Needed 20,000 times a year, this rear panel of a toy bank carries a gear motor inside and a cell holder outside. Datum: the middle of the bank, on the table. Side walls stand 60 mm apart, with slots 13 x 3.1 mm at height 67.5 and, on the right, a 2.3 x 7 mm screw at 53.5 through 3 mm. The floor's top is at 31.5, with slots 13 x 3.1 mm at 12 either side. The motor's bracket brings 2.1 mm pegs, 2.5 mm long, at (14.5, 55.75) and (-8.5, 42.75), and takes 2 mm screws at x = -12 and 18, heights 46.5 and 52. The holder sits on a 3 mm board against the panel, slotted to clear the heads of the bracket's screws; its own 2 mm screws arrive from behind at 23 either side, height 56.5. Above, the head turns about height 86.5, and its lower corners sweep down to 83.6. The motor can stall at 0.09 N m.

The slots fix the thickness at 3 mm, so this is plywood, laser cut without a tool.

The bracket's four screws come from behind through 2.3 mm holes, so their heads bear on the panel and its thin wood needs no thread there. A stalled motor tries to tip the bracket: 0.09 N m over about 11 mm puts 8 N on one row of two screws. Two more 2.3 mm holes take the pegs, which set the motor's place before any screw goes in. They are shorter than the panel is thick, so nothing stands out behind.

The holder's screws do bite in the wood, in 1.4 mm pilots drilled after the laser.

The top edge stops at 83, which leaves 0.6 mm under the sweep of the head. The tenons are 0.1 mm tight, with cuts that let their cheeks spring.

The part in build123d (millimetres):

```python
"""Body back, drawn lying flat: x runs from the bank's middle to its left, y is the height above the table, and z runs forward from the panel's rear face."""

from build123d import *

def pair(x, y):
    """A point and its mirror image."""
    return [(-x, y), (x, y)]


PLY = 3
GRIP = 0.1  # the sprung tenons are this much wider than their slots
LEAD_IN = 0.4
TENON, TENON_WEB = 9.5, 4.5  # width, and the web between the two relief cuts
RELIEF, RELIEF_DEPTH, RELIEF_FOOT = 0.3, 2.8, 2.8
PILOT = 1.6
SCREW_SLOT_DEPTH = 4.7
SMALL_HOLE, SMALL_PILOT = 2.3, 1.4  # for the 2 mm screws
SEAM = 0.25
INSIDE = 30  # half the width between the walls
BACK = 40.5
Z_FLOOR = 31.5
BACK_TOP, BACK_TENON, BACK_TENON_Z, BACK_SCREW_Z, BACK_TENON_X = 83, 13, 67.5, 53.5, 12
MOTOR_X = 3
BOX_WIDTH = 22.4
BOX_BOSS_D = 4
BOX_BOSS_BELOW = 11
BRACKET_HIGH = 17
BRACKET_SCREWS = (30, 5.5)
PEG_AT = (11.5, 6.5)
A1 = (BACK - PLY - BOX_WIDTH / 2, 71)  # axis of the motor's output shaft, as depth and height
BRACKET_Z = A1[1] - BOX_BOSS_BELOW - (BOX_BOSS_D + BRACKET_HIGH) / 2 - SEAM  # just under the gearbox's boss
HOLDER_Z = 56.5
HOLDER_SCREW_X = 23
SIDES = (-1, 1)
BRACKET_SCREW_AT = [(MOTOR_X + sx * BRACKET_SCREWS[0] / 2, BRACKET_Z + sz * BRACKET_SCREWS[1] / 2) for sx in SIDES for sz in SIDES]
PEGS = [(side * PEG_AT[0], side * PEG_AT[1]) for side in SIDES]
LEFT = 90
DOWN = 180
RIGHT = 270


def tab(width):
    """A tab of one thickness with led-in corners, standing on the local x axis."""
    half = width / 2
    Polygon((-half, 0), (half, 0), (half, PLY - LEAD_IN), (half - LEAD_IN, PLY), (LEAD_IN - half, PLY), (-half, PLY - LEAD_IN), align=None)


def relief_cuts(web, start, depth, foot):
    """Two cuts from start to depth inside the edge, which then turn outward (or inward, if foot is negative)."""
    for side in SIDES:
        with Locations((side * web / 2, (start - depth) / 2)):
            Rectangle(RELIEF, start + depth + RELIEF, mode=Mode.SUBTRACT)
        if foot:
            with Locations((side * (web + foot) / 2, -depth)):
                Rectangle(abs(foot), RELIEF, mode=Mode.SUBTRACT)


def tenons(places, facing, width=TENON):
    """Tenons whose cheeks spring into their mortises."""
    for place in places:
        with Locations(Location(place, facing)):
            tab(width + GRIP)
            relief_cuts(width - TENON + TENON_WEB, PLY, RELIEF_DEPTH, RELIEF_FOOT)


def edge_slot(place, facing, width, depth):
    """A slot in from the edge, with a flared mouth."""
    with Locations(Location(place, facing)):
        Rectangle(width, 2 * depth, mode=Mode.SUBTRACT)
        Polygon(*pair(width / 2, -LEAD_IN), *pair(width / 2 + LEAD_IN, 0)[::-1], align=None, mode=Mode.SUBTRACT)


def screw_slot(place, facing):
    """A corner screw bites its flanks."""
    edge_slot(place, facing, PILOT, SCREW_SLOT_DEPTH)


def holes(places, d):
    with Locations(*places):
        Circle(d / 2, mode=Mode.SUBTRACT)


def panel(x0, x1, y0, y1, mode=Mode.ADD):
    with Locations(((x0 + x1) / 2, (y0 + y1) / 2)):
        Rectangle(abs(x1 - x0), abs(y1 - y0), mode=mode)


with BuildPart() as part:
    with BuildSketch():
        panel(-INSIDE, INSIDE, Z_FLOOR, BACK_TOP)
        tenons(pair(BACK_TENON_X, Z_FLOOR), DOWN, BACK_TENON)
        for side, facing in zip(SIDES, (LEFT, RIGHT)):
            tenons([(side * INSIDE, BACK_TENON_Z)], facing, BACK_TENON)
            screw_slot((side * INSIDE, BACK_SCREW_Z), facing)
        holes([*BRACKET_SCREW_AT, *[(MOTOR_X + x, BRACKET_Z + z) for x, z in PEGS]], SMALL_HOLE)
        holes(pair(HOLDER_SCREW_X, HOLDER_Z), SMALL_PILOT)
    extrude(amount=PLY)

result = part.part
```
